A pallet camera and a sensor junction box ride on the fork carriage of an autonomous forklift. They need a mount between its two cross bars, 200 a year.

Heights are above the floor with the forks down, widths from the carriage's middle. The lower bar's top edge is at 198 mm and the upper bar's bottom edge at 385 mm. Both bars are 30 mm thick, 110 mm high, and their backs lie in one plane.

The camera is 96 x 30 mm, centred at 330 mm, and looks forward between the forks. The box is 90 x 56 mm, centred at 250 mm. Each is 26 mm deep, weighs 150 g and has two M4 threads in its back, 30 mm to each side. Their leads come from behind with plugs up to 14.5 mm across.

Loose boards on a pallet can reach the bars' front faces, so neither device may stand out in front of them. A measuring wire runs 115 mm to the right.

Loose boards decide where the devices go: they have to sit back between the bars. A flat plate on the bars' rear faces puts their fronts 26 mm forward, 4 mm behind the bars' front faces.

The plate is 6 mm S235, laser cut, tumbled and welded to both bars. At 247 mm high it bridges the 187 mm gap and laps each bar by 30 mm for the weld. It is 120 mm wide, a little more than the camera, and leaves 55 mm to the measuring wire.

Each device is held by two M4 screws from behind through 4.5 mm holes, 30 mm each side of the middle. A 12 mm screw leaves 6 mm in the device's thread. Behind each device an 18 mm hole passes the lead with its plug on. For two devices of 150 g, strength isn't in question; 6 mm keeps the camera's aim steady and welds well to the heavy bars.

CAD program (build123d, mm):

```python
"""Sensor plate."""

from build123d import *

BAR_H = 110
BAR_Z = (88, 495)
PALLET_CAMERA_Z, JUNCTION_Z = 330, 250
Z = Vector(0, 0, 1)
ADD = Mode.ADD
CUT = Mode.SUBTRACT
SIDES = (1, -1)
UPWARD = (Align.CENTER, Align.CENTER, Align.MIN)


def pins(d, spots, way, length, mode=ADD):
    with Locations(*[Plane(tuple(spot), z_dir=way) for spot in spots]):
        Cylinder(d / 2, length, align=UPWARD, mode=mode)


def holes(d, spots, way=Z, depth=100):
    """Holes from each spot along way; a hole at a screw's nominal size is tapped."""
    pins(d, spots, way, depth, CUT)


def outline(points, plane=Plane.XY):
    """A closed figure; a third number rounds that corner."""
    with BuildSketch() as figure:
        Polygon(*[p[:2] for p in points], align=None)
        for p in points:
            if len(p) > 2:
                fillet(figure.vertices().sort_by_distance((*p[:2], 0))[0], p[2])
    face = figure.face()
    return plane * (face if face.normal_at().Z > 0 else -face)


def rectangle(x0, x1, y0, y1, r=0, plane=Plane.XY):
    return outline([(x, y, r) if r else (x, y) for x, y in ((x0, y0), (x1, y0), (x1, y1), (x0, y1))], plane)


def both(points):
    return [(s * p[0], *p[1:]) for s in SIDES for p in points]


with BuildPart() as p:
    extrude(rectangle(-60, 60, BAR_Z[0] + BAR_H - 30, BAR_Z[1] - BAR_H + 30, 5), 6)
    holes(4.5, both([(30, PALLET_CAMERA_Z), (30, JUNCTION_Z)]))
    holes(18, [(0, JUNCTION_Z), (0, PALLET_CAMERA_Z)])

result = p.part
```
